The neck of a robot's arc torch leads current, gas and wire from the holder to the contact tip. It starts at the floor of a socket 12.1 mm wide and 20 mm deep, and ends 162 mm ahead of that floor and 38 mm below its axis, pointing 27° down. A standard tip screws 9 mm into the end with an M8 thread. An insulating sleeve of 12.1 mm bore surrounds the neck from 13 to 42 mm behind the end, and argon must escape between tip and sleeve. A 4 mm wire liner runs through it. About 250 A flows, next to the arc. Quantity: 400 a year.

Current and heat both point to copper, and one bent tube can carry all three supplies. I use 12 mm tube with a 2.5 mm wall. Its 75 mm² section runs at 250 / 75 = 3.3 A/mm², rising to 4.7 at the gas hole; the temperature near the arc is still to be tested.

The 7 mm bore leaves an annulus round the liner for the gas. It is also close to the tapping size for M8, so the end is simply tapped, 14 mm deep, with 2 mm of wall outside the thread.

A 2.5 mm hole is drilled across both walls 11 mm behind the end. It clears the tip's back and the sleeve's front by 0.75 mm each.

The tube runs 66 mm straight, bends 27° on a 90 mm radius, and ends in 62 mm of straight. The wide radius is easy on the wire, and the straight end lets the sleeve slide on past its 42 mm.

CAD program (CadQuery, mm):

```python
"""Torch neck. The socket's axis is the x axis and its floor lies at x = -326; the neck runs from there toward -x, and z is up."""

from math import cos, radians, sin
import cadquery as cq


def polar(r, angle, at=(0, 0)):
    return at[0] + r * cos(radians(angle)), at[1] + r * sin(radians(angle))


NECK_START = -326
NECK_RUN = 66
NECK_BEND = 27
NECK_RADIUS = 90
NECK_TAIL = 62
TORCH_TUBE = (12, 2.5)
BEND_CENTRE = (NECK_START - NECK_RUN, -NECK_RADIUS)
BEND_MIDDLE = polar(NECK_RADIUS, 90 + NECK_BEND / 2, BEND_CENTRE)
BEND_END = polar(NECK_RADIUS, 90 + NECK_BEND, BEND_CENTRE)
NECK_END = polar(NECK_TAIL, 180 + NECK_BEND, BEND_END)
TIP_WAY = polar(1, 180 + NECK_BEND)
TORCH_TIP = cq.Plane(origin=(NECK_END[0], 0, NECK_END[1]), xDir=(0, 1, 0), normal=(TIP_WAY[0], 0, TIP_WAY[1]))
GAS_HOLE = (2.5, -11)
GAS_AT = polar(GAS_HOLE[1], 180 + NECK_BEND, NECK_END)
NECK_TAP = 14

centre_line = (
    cq.Workplane("XZ")
    .moveTo(NECK_START, 0)
    .lineTo(NECK_START - NECK_RUN, 0)
    .threePointArc(BEND_MIDDLE, BEND_END)
    .lineTo(*NECK_END)
)

tap = cq.Workplane(TORCH_TIP).circle(8 / 2).extrude(-NECK_TAP)
gas_hole = cq.Workplane("XZ", origin=(GAS_AT[0], 0, GAS_AT[1])).circle(GAS_HOLE[0] / 2).extrude(7, both=True)

neck = (
    cq.Workplane("YZ", origin=(NECK_START, 0, 0))
    .circle(TORCH_TUBE[0] / 2)
    .circle(TORCH_TUBE[0] / 2 - TORCH_TUBE[1])
    .sweep(centre_line)
    .cut(tap)
    .cut(gas_hole)
)

result = neck
```
